In a gravity seed feeder, a removable glass pane, 2 mm thick, leans forward at 63.5° from horizontal and must rest at a fixed height so that seed can run out beneath it. Support is needed under each end, in the corner formed by the trough floor, the back and a side. From the back's face and the trough floor, the pane's lower front edge lies 14 mm forward and 12 mm up. The seed leaves between the two supports, which should take little of the 248 mm between the sides. Pane and seed put up to 7 N on each support. That makes 4,000 pieces a year.

The glass edge slopes, so a flat-topped block would touch it along one corner only. I give this small beech block a seat at 26.5° from horizontal, square to the pane, and the full 2 mm edge lands on it. Over 10 mm of width that is 7 / 20 = 0.35 MPa.

The block is 10 mm wide, so the pair leaves 228 mm of outlet. It is 17 mm deep, from the back to 3 mm in front of the glass edge, which keeps the load off the seat's front edge. The seat rises to a flat top at 14 mm.

All the faces run straight through the width. A long strip is therefore bevelled once and the blocks are crosscut from it, which also puts the glass on side grain. One shape serves both corners.

CAD program (CadQuery, mm):

```python
"""Pane stop.

The origin is midway along the block's front lower edge, 17 mm in front of the back's face; y runs to the rear, z up
from the trough floor. The constants in _Y and _TOP, and PANE_Z, count from the feeder's front face and underside.
"""

import math

import cadquery as cq

DEPTH = 95
PLY = 6
BACK_Y = DEPTH - PLY
TROUGH_TOP = 32  # upper face of the trough floor, on which the block stands
PANE_ANGLE = 63.5
PANE_Y = 75  # lower front edge, where it sits on the stops
PANE_Z = 44
STOP_W = 10
STOP_Y = 72
STOP_TOP = 46

depth = BACK_Y - STOP_Y
height = STOP_TOP - TROUGH_TOP
seat_y = PANE_Y - STOP_Y
seat_z = PANE_Z - TROUGH_TOP
slope = math.tan(math.radians(90 - PANE_ANGLE))

# The seat is bevelled square to the pane, so that the glass lands on its whole edge
stop = (
    cq.Workplane("YZ")
    .polyline(
        [
            (0, 0),
            (depth, 0),
            (depth, height),
            (seat_y + (height - seat_z) / slope, height),
            (0, seat_z - seat_y * slope),
        ]
    )
    .close()
    .extrude(STOP_W / 2, both=True)
)

result = stop
```
